Needed: the long slim part of a vacuum nozzle that carries M3 screws to their holes. A screwdriver bit runs down its middle and air is drawn up round the bit.

- Top: bonded into a body with an 8 mm socket, 16 mm deep. Two opposed air ports open into the socket 11 mm above its mouth.
- Bottom: an exchangeable mouthpiece, 8 mm across, whose shoulder sits 88 mm below the socket's mouth. It has a 6.37 mm pilot 3 mm long, then an M6 x 0.5 thread from 4 to 8 mm above the shoulder. It must run true to the socket.
- Bit: 4 mm in diameter.
- Components on the work leave a free diameter of 9 mm.
- A side knock of 10 N at the mouthpiece's end, 8 mm below the shoulder, must not bend it.
- 100 a year.

Between a 4 mm bit and a 9 mm gap there is room for precision tube of 8 x 5 mm. It leaves 0.5 mm round the bit for air and 0.5 mm outside. I use 304, which stays clean without a coating.

The length is 88 + 16 = 104 mm. The top 17 mm are turned to 7.97 mm, so the tube enters the socket with 0.03 mm of play and stands straight in the bond. A 4 mm cross hole, 5 mm below the end, lines up with both air ports.

The bottom is bored to 6.4 mm for the mouthpiece's pilot, which does the centring. The M6 x 0.5 thread above it only pulls the shoulder tight. Outside the thread 1 mm of wall remains.

A 10 N knock acts 96 mm below the socket: 960 N mm on 42.6 mm³ gives 23 MPa, and the end moves about 0.1 mm and springs back.

The model, in CadQuery:

```python
"""Suction tube."""

import cadquery as cq

LEAD_IN = 0.5  # chamfer on bores, spigots and shaft ends
HOLDER_Z = (-16, -6)
NOZZLE_BODY_H = 18
NOZZLE_PORT_Z = -7
TUBE_D, TUBE_BORE, TUBE_SEAT, TUBE_PORT_D, TUBE_PLAY, NOZZLE_TIP = 8, 5, 16, 4, 0.03, -130  # play: off the tube's end, and off the tip's pilot
TIP_L = 8
TIP_EDGE = 0.3
TIP_PILOT, TIP_THREAD, TIP_RUN_OUT = (6.4, 3), (6, 0.5, 4), 1  # pilot: diameter, length; thread: size, pitch, length

TUBE_END = TUBE_SEAT - NOZZLE_BODY_H
TUBE_FOOT = NOZZLE_TIP + TIP_L
TUBE_L = HOLDER_Z[0] + TUBE_END - TUBE_FOOT
TUBE_PORT = (0, 0, HOLDER_Z[0] + NOZZLE_PORT_Z - TUBE_FOOT)
TIP_NECK, TIP_TAP_DRILL = TIP_PILOT[1] + TIP_RUN_OUT, TIP_THREAD[0] - TIP_THREAD[1]  # neck: from the tip's shoulder to its thread
TIP_TAPPED = TIP_NECK + TIP_THREAD[2] + 1
TIP_DRILLED = TIP_TAPPED + 3 * TIP_THREAD[1]
TUBE_SPIGOT = [(TUBE_D / 2 - LEAD_IN, TUBE_L), ((TUBE_D - TUBE_PLAY) / 2, TUBE_L - LEAD_IN), ((TUBE_D - TUBE_PLAY) / 2, TUBE_L - TUBE_SEAT - 1), (TUBE_D / 2, TUBE_L - TUBE_SEAT - 1)]
TIP_SOCKET = [(TIP_PILOT[0] / 2 + TIP_EDGE, 0), (TIP_PILOT[0] / 2, TIP_EDGE), (TIP_PILOT[0] / 2, TIP_NECK)]


def make_suction_tube():
    """Its upper end is turned to the vacuum body's seat, where its cross hole lines up with the ports. The lower end takes the tip's pilot and thread."""
    thread = [(TIP_THREAD[0] / 2, TIP_NECK), (TIP_THREAD[0] / 2, TIP_TAPPED), (TIP_TAP_DRILL / 2, TIP_TAPPED), (TIP_TAP_DRILL / 2, TIP_DRILLED)]
    tube = (
        cq.Workplane("XZ")
        .polyline([*TIP_SOCKET, *thread, (TUBE_BORE / 2, TIP_DRILLED + 0.15), (TUBE_BORE / 2, TUBE_L), *TUBE_SPIGOT, (TUBE_D / 2, 0)])
        .close()
        .revolve(360, (0, 0, 0), (0, 1, 0))
    )
    port = cq.Workplane("YZ", origin=TUBE_PORT).circle(TUBE_PORT_D / 2).extrude(TUBE_D, both=True)
    return tube.cut(port)


result = make_suction_tube()
```
